Brings current from a soldered wire to a brush inside a small motor.

- Datum: the inner face of the motor's rear cover.
- Held in a plastic slot, 2.32 x 0.3 mm, which runs from 0.8 mm in front of the datum to 1.3 mm behind it. It is pushed in from the front.
- The plastic around it is 4.2 mm wide at the rear, and steel starts 0.15 mm beyond.
- Brush: a bronze strip, 0.1 mm thick and 1.5 mm wide, lying flat on the terminal. It has two 0.55 mm holes, 1.8 mm apart, 1.75 mm in front of the datum.
- The wire is pulled and pushed in handling; the terminal must not shift either way.
- The customer solders on one thin wire. There are 12 mm free behind the datum.
- 0.6 A rated, 6 A at stall, about 11 A for an instant on reversal.
- Two per motor, 600,000 a year.

Pull and push are the main risk, so the strip locks itself on both sides of the plastic. In front, a shoulder 3.6 mm wide takes a pull. Behind, two ears are staked out to 3.2 mm over the plastic and take a push. They still lie 0.5 mm inside its edges, away from the steel.

Brass C260, 0.3 mm thick, is stiff enough to solder to and soft enough to stake; silver plating keeps it solderable. The notches that the ears come from leave a neck of 1.6 x 0.3 mm, which carries 6 A at 12.5 A/mm², acceptable for a short stall.

The brush needs no loose rivets. Two 0.5 mm studs are half-sheared from the strip, passed through its holes and spread to 0.7 mm heads.

The lug is 2.4 mm wide with a round end and a 1.2 mm eye. The whole terminal is 9.3 mm long and ends 6 mm behind the datum.

The part in CadQuery (millimetres):

```python
"""Terminal. z = 0 is its front end, 3.3 mm in front of the datum, and z runs to the rear; the brush lies on the face x = 0.

COVER_Z (the datum), TERMINAL_Z and BRUSH_Z are heights from the motor's front face.
"""

import cadquery as cq

COVER_Z = 30.7
CARRIER_WALL = 0.8
BLOCK_H = 1.3
TERMINAL_T = 0.3
TERMINAL_W = 2.4
TERMINAL_Z = 27.4
TERMINAL_L = 9.3
EYE_D = 1.2
SHOULDER_W, SHOULDER_L = 3.6, COVER_Z - CARRIER_WALL - TERMINAL_Z  # takes a pull on the lug
EAR_W, EAR_H, EAR_Z = 0.4, 0.5, COVER_Z + BLOCK_H - TERMINAL_Z  # staked over the block, they take a push
BRUSH_Z = 28.2
BRUSH_W = 1.5
BRUSH_T = 0.1
RIVET_D = 0.5
RIVET_H = 0.18
RIVET_HEAD_D = 0.7
RIVET_HEAD_H = 0.05
RIVET_PITCH = 1.8
RIVETS = [(side * RIVET_PITCH / 2, BRUSH_Z + BRUSH_W / 2 - TERMINAL_Z) for side in (1, -1)]

terminal = (
    cq.Workplane("YZ")
    .rect(TERMINAL_W, TERMINAL_L - TERMINAL_W / 2, centered=(True, False))
    .extrude(TERMINAL_T)
    .moveTo(0, 0)
    .rect(SHOULDER_W, SHOULDER_L, centered=(True, False))
    .extrude(TERMINAL_T)
    .moveTo(0, TERMINAL_L - TERMINAL_W / 2)
    .circle(TERMINAL_W / 2)
    .extrude(TERMINAL_T)
    .moveTo(0, TERMINAL_L - TERMINAL_W / 2)
    .circle(EYE_D / 2)
    .cutBlind(TERMINAL_T)
    # ears
    .moveTo(0, EAR_Z + EAR_H / 2)
    .rect(TERMINAL_W + 2 * EAR_W, EAR_H)
    .extrude(TERMINAL_T)
    # the notches they come from
    .pushPoints([(side * TERMINAL_W / 2, EAR_Z + 1.5 * EAR_H) for side in (1, -1)])
    .rect(2 * EAR_W, EAR_H)
    .cutBlind(TERMINAL_T)
)

# the rivets, spread over the brush's foot
dimples = (
    cq.Workplane("YZ", origin=(TERMINAL_T, 0, 0))
    .pushPoints(RIVETS)
    .circle(RIVET_D / 2)
    .extrude(-RIVET_H)
)
shanks = cq.Workplane("YZ").pushPoints(RIVETS).circle(RIVET_D / 2).extrude(-BRUSH_T)
heads = (
    cq.Workplane("YZ", origin=(-BRUSH_T, 0, 0))
    .pushPoints(RIVETS)
    .circle(RIVET_HEAD_D / 2)
    .extrude(-RIVET_HEAD_H)
)

result = terminal.cut(dimples).union(shanks).union(heads)
```
